A robot arm stands on a steel column: a round tube, 200 mm outside with a 5 mm wall, under a top plate 200 mm square and 8 mm thick with a 120 mm bore. The tube's edge and the plate's sides are flush, which leaves no seat for a joint between them. An intermediate piece is wanted.

- It joins tube and plate for good, centred on the column's axis.
- It passes on the arm's worst tilt of 480 N m, a twist of 480 N m, and 590 N of weight.
- The plate has threads and a dowel hole that are cut right through. The nearest edge of these is 110 mm from the axis; stay inside it.
- Tube length can be adapted to the piece's height.
- Indoor use, coated with the column; 60 a year.

A shelf is what's missing, so the piece is a flat ring of 208 mm outside diameter. It stands 4 mm proud of the tube, which seats a 4 mm fillet weld. Above, the weld runs along the rim, mostly under the plate's overhanging corners, and still stays 2 mm short of the dowel hole.

The weld to the tube has a throat of 2.8 mm: 480,000 / (π x 100² x 2.8) = 5.5 MPa from tilt, and half that from twist. Strength is ample.

The ring is 10 mm thick. It backs the thinner top plate out to 104 mm from the axis; the arm's foot screws pull on the 8 mm corners beyond it. The 150 mm bore leaves a band 29 mm wide.

S235 welds to its neighbours without preheating. Laser cutting gives the whole shape; the edges are tumbled so that the coating holds on them.

The part in FreeCAD (millimetres):

```python
"""Arm column ring."""

import FreeCAD as App
import Part
from FreeCAD import Vector

POST_RING = (208, 10)


def disc(diameter, bore, thickness):
    """A flat ring on z = 0."""
    blank = Part.makeCylinder(diameter / 2, thickness)
    return blank.cut(Part.makeCylinder(bore / 2, thickness))


result = disc(POST_RING[0], 150, POST_RING[1])
Part.show(result)
```
